At the undriven end of an oven's conveyor, the wire belt turns round four toothed wheels. They need a shaft that keeps their teeth in line with one another.

From the belt's middle, in mm:
- Wheels 6.35 thick at ±38 and ±220, with 13.0 square bores.
- Flanged bronze bushes, 10 bore and 10 long, with their inner flange faces at ±243.1. These faces also locate the shaft endways.
- Closed rail webs at ±258.8, which the shaft must not touch.

If the belt jams, both runs pull together with 820 N, shared by the wheels. In normal use the shaft turns at under 5 rpm. It stands outside the hot tunnel, but under food, and is wiped down. We need 600 a year.

Square bores ask for a square shaft: the flats line up all the teeth with no keys. Half-inch (12.7 mm) bar in grade 304 slides into the 13.0 mm bores, and the wheels are then tack-welded in place.

Only the ends need a lathe. Each is turned to 9.96 mm for the 10 mm bush, and the step left by the square locates the shaft. The square part is 484.6 mm long, which gives 0.8 mm of play at each bush flange, so heat cannot bind it. The journals end 2 mm short of the webs, and with all the play to one side they still clear. A 0.5 mm chamfer leads them into the bushes.

The jam load decides the size. With 410 N at each bush and 205 N at each wheel, the moment at mid-length is 410 × 248 − 205 × (220 + 38) = 48,800 N·mm. The bar is weakest when it bends across its corners, where its section modulus is 241 mm³, so the stress is 202 MPa, just under the 205 MPa yield of 304.

The model, in CadQuery:

```python
"""Idler shaft."""

import cadquery as cq

HEAVY = 1.21
FRAME_W = 520
SQUARE = 12.7
JOURNAL = 9.96
SHAFT_CHAMFER = 0.5
END_PLAY = 0.8
BLOCK_T = 12.7
BUSH_T = 3
WEB_Y = FRAME_W / 2 - HEAVY
SHOULDER_Y = WEB_Y - BLOCK_T - BUSH_T - END_PLAY
SHAFT_END = WEB_Y - 2

journals = cq.Workplane("XY").circle(JOURNAL / 2).extrude(SHAFT_END, both=True)

result = (
    cq.Workplane("XY")
    .box(SQUARE, SQUARE, 2 * SHOULDER_Y)
    .union(journals)
    .faces("<Z or >Z")
    .edges()
    .chamfer(SHAFT_CHAMFER)
)
```
